The equipment deck of a small electric aircraft rests on two 30 mm wide tubes, and something soft has to lie between them. We use four pieces a craft, eight a year, and want all four alike.

Each lies along a tube, round one deck screw. Under the screw a rivet nut's head, 9 mm across and 1 mm high, stands on the tube; on it stands a metal spacer, 8 mm across and 4 mm high, which carries the deck. Measured from the screw along the tube, the way is free for 43 mm one way and 98 mm the other.

Rotor vibration near 93 Hz comes up through the tubes, and in a hard landing the deck presses down with about 50 N at each piece. It stays dry.

The spacer and the nut's head together are 5 mm high, so the strip is 5 mm foam: it fills the gap, while the screw clamps metal and cannot crush it. The laser cuts it from sheet with its hole in the same pass.

At 22 mm wide it stays 4 mm inside each edge of the tube. It is 128 mm long, with the hole 32 mm from one end and 96 mm from the other. That uses the long free side and still leaves 2 mm before the obstacle there, and the same strip turned round serves the other places. Even if the spacer took none of a landing's 50 N, the foam would carry it on about 2,740 mm², or 0.018 MPa, which is gentle. The hole is 10 mm, 0.5 mm clear all round the nut's head.

CAD program (CadQuery, mm):

```python
"""Deck strip."""

import cadquery as cq

STRIP_T = 5
STRIP_W = 22
DECK_Y = (-182, 172, 308)  # front edge, shoulder, tail
DECK_SCREWS = (-130, 140)
STRIP_L = 128
STRIP_HOLE_D = 10
STRIP_HOLE = DECK_SCREWS[1] - DECK_Y[1] + STRIP_L / 2  # from the strip's middle

strip = (
    cq.Workplane("XY")
    .box(STRIP_W, STRIP_L, STRIP_T, centered=(True, True, False))
    .faces(">Z")
    .workplane(origin=(0, 0, STRIP_T))
    .pushPoints([(0, STRIP_HOLE)])
    .hole(STRIP_HOLE_D)
)

result = strip
```
